Needed: 8,000 double gears a year for the middle of a small gear train in a school robot. Datum: the case's joint plane, Z toward the wheel.

- It idles on a 2.5 mm steel journal, which itself turns slowly the same way. Speed is up to 720 rpm, in grease.
- It is driven by a 14-tooth pinion, module 0.4, 20 degrees, profile shift +0.3, 12 mm away, at z -1 to 2.7. Torque on this gear is 0.054 N m at stall.
- It drives a 24-tooth gear, module 0.75, 25 degrees, profile shift -0.3, 12 mm away, at z 2.8 to 4.3. Its teeth take 16 N at stall.
- A fixed post ends at z -0.5, and the next gear on the journal begins at z 4.8.

Speed matters more than load here: 54/9.2 = 6 N on the input teeth and 16 N on the output. Acetal runs quietly on greased steel and is strong enough, so the gear is one acetal moulding with both sets of teeth in the same half of the mould, which keeps them concentric.

The 12 mm centres give 46 teeth of module 0.4 for the wheel and 8 of module 0.75 for the pinion. The wheel is 2.2 mm wide and lies wholly within its mate's length. The pinion fills the rest, up to z 4.7, and leaves 0.1 mm of play at either end.

The bore is 2.6 mm and runs the full 5.1 mm, so the gear can't tilt much. It leaves 0.95 mm under the pinion's rounded roots. Bore and pinion are chamfered at the end that goes onto the journal first, and the gate is sunk in the wheel's back.

The part in CadQuery (millimetres):

```python
"""Second gear."""

import cadquery as cq
from math import acos, cos, pi, radians, sin, tan


class Teeth:
    def __init__(self, module, count, angle, shift, tip, root):  # pressure angle, profile shift, tip and root radius
        self.module, self.count, self.angle = module, count, angle
        self.shift, self.tip, self.root = shift, tip, root


LEAD_IN = 0.3
FINE_WHEEL = Teeth(0.4, 46, 20, -0.3, 9.5, 8.5)
COARSE_PINION = Teeth(0.75, 8, 25, 0.3, 3.9, 2.25)
BACKLASH = 0.05  # off each tooth
END_PLAY, BORE_PLAY = 0.1, 0.1
SECOND_WHEEL = (-0.4, 1.8)
OUTPUT_WHEEL = (4.8, 8)
GATE_R, GATE_SINK_D, GATE_SINK_H = 5, 2.4, 0.4  # each wheel's gate is sunk in its back, away from the thrust faces
JOURNAL_D = 2.5


def involute(angle):
    return tan(angle) - angle


def base_radius(teeth):
    return teeth.module * teeth.count / 2 * cos(radians(teeth.angle))


def half_tooth(teeth, r):
    """Half the angle of a tooth at radius r."""
    angle = radians(teeth.angle)
    thick = teeth.module * (pi / 2 + 2 * teeth.shift * tan(angle)) - BACKLASH
    return thick / (teeth.module * teeth.count) + involute(angle) - involute(acos(min(base_radius(teeth) / r, 1)))


def polar(r, a):
    return (r * cos(a), r * sin(a))


def spur(teeth, turn, z):
    """An involute gear's outline at height z with fully rounded roots, and a tooth at the angle turn."""
    step = 2 * pi / teeth.count
    foot = teeth.root * (1 + step / 2 - half_tooth(teeth, teeth.root))
    flank = [(r, half_tooth(teeth, r)) for r in (foot + (teeth.tip - foot) * t for t in (0, 0.15, 0.4, 0.7, 1))]
    outline = cq.Workplane("XY", origin=(0, 0, z)).moveTo(*polar(foot, radians(turn) - flank[0][1]))
    for k in range(teeth.count):
        a = radians(turn) + k * step
        rising = [polar(r, a - h) for r, h in flank]
        falling = [polar(r, a + h) for r, h in reversed(flank)]
        outline = (
            outline.spline(rising[1:], includeCurrent=True)
            .lineTo(*falling[0])
            .spline(falling[1:], includeCurrent=True)
            .threePointArc(polar(teeth.root, a + step / 2), polar(foot, a + step - flank[0][1]))
        )
    return outline.close()


def small_gear(teeth, z0, z1):
    """A pinion, chamfered at the end that slides into mesh."""
    corner = (
        cq.Workplane("XZ")
        .polyline([(teeth.tip - LEAD_IN, z1), (teeth.tip + LEAD_IN, z1 - 2 * LEAD_IN), (teeth.tip + LEAD_IN, z1)])
        .close()
        .revolve(360, (0, 0, 0), (0, 1, 0))
    )
    return spur(teeth, 90 + 180 / teeth.count, z0).extrude(z1 - z0).cut(corner)


def large_gear(teeth, z0, z1):
    return spur(teeth, 90, z0).extrude(z1 - z0).cut(gate_dimple(z0))


def gate_dimple(z):
    return cq.Workplane("XY", origin=(0, -GATE_R, z)).circle(GATE_SINK_D / 2).extrude(GATE_SINK_H, taper=30)


top = OUTPUT_WHEEL[0] - END_PLAY
bore_d = JOURNAL_D + BORE_PLAY
result = (
    large_gear(FINE_WHEEL, *SECOND_WHEEL)
    .union(small_gear(COARSE_PINION, SECOND_WHEEL[1], top))
    .faces(">Z")
    .workplane(origin=(0, 0, top))
    .cskHole(bore_d, bore_d + 2 * LEAD_IN, 90)
)
```
